A servo motor's holding brake squeezes this disc between two flat, phosphated steel plates with 57 N, and the disc must then hold the shaft against at least 0.3 N m, dry and at up to about 100 °C. Taking the fixed plate's rear face as datum, that plate is 1.4 mm thick with an 18 mm bore, and the shaft's steel hexagon, 12 mm across flats, reaches from 3.2 mm in front to 0.8 mm behind, its last 0.4 mm chamfered; the disc slides on it, with about 1° of free turn each way at most. Three posts leave a circle of 23.8 mm, another part stands 3.4 mm in front, the moving plate behind has an 8.2 mm bore and can be set for a disc up to 2 mm thick, the released shaft turns at up to 5,000 rpm, and 50,000 discs are needed yearly.

Friction has to come from the disc itself, so it is pressed hot from a phenolic friction compound with 0.35 or more on steel. Its faces are then turned, and its hexagon is broached.

- **Linings:** both faces touch only between 19.2 and 23.2 mm diameter, as far out as the posts allow. Torque is 2 × 57 × 0.0106 × 0.35 = 0.42 N m. Pressure is 57 / 133 = 0.43 MPa.
- **Relief:** inside that track each face stands back by 0.2 mm, which keeps the contact at the large radius.
- **Collar:** the disc is 1.6 mm thick, and only half of that would meet the hexagon. A 17 mm collar therefore reaches 2.6 mm forward through the fixed plate, for about 2.7 mm of full grip.
- **Play:** 12.08 mm across flats gives about 0.7° each way. A chamfer at the collar's mouth leads the disc onto the hexagon.

CAD program (build123d, mm):

```python
"""Friction disc. Its collar reaches forward through the fixed plate, for a long grip on the shaft's hexagon."""

from build123d import *

LEAD_IN = 0.3
DISC_D, DISC_T, DISC_RELIEF_D, DISC_RELIEF, DISC_COLLAR_D, DISC_COLLAR_L = 23.2, 1.6, 19.2, 0.2, 17, 2.6
HUB_AF = 12
HUB_PLAY = 0.08


def half_section(*points):
    """A closed profile of (radius, z) points, to be revolved about z."""
    with BuildSketch(Plane.XZ) as section:
        Polygon(*points, align=None)
    return section.sketch


rim, step, collar, flat = DISC_D / 2, DISC_RELIEF_D / 2, DISC_COLLAR_D / 2, (HUB_AF + HUB_PLAY) / 2
with BuildPart() as disc:
    revolve(half_section((0, -DISC_COLLAR_L), (collar - 0.1, -DISC_COLLAR_L), (collar, DISC_RELIEF), (step - DISC_RELIEF, DISC_RELIEF), (step, 0), (rim, 0), (rim, DISC_T), (step, DISC_T),
                         (step - DISC_RELIEF, DISC_T - DISC_RELIEF), (0, DISC_T - DISC_RELIEF)), Axis.Z)
    with BuildSketch(Plane.XY.offset(-DISC_COLLAR_L)):
        RegularPolygon(flat, 6, major_radius=False)
    extrude(amount=DISC_COLLAR_L + DISC_T, mode=Mode.SUBTRACT)
    with BuildSketch(Plane.XY.offset(-DISC_COLLAR_L)):  # the lead-in
        RegularPolygon(flat + LEAD_IN, 6, major_radius=False)
    extrude(amount=2 * LEAD_IN, taper=45, mode=Mode.SUBTRACT)

result = disc.part
```
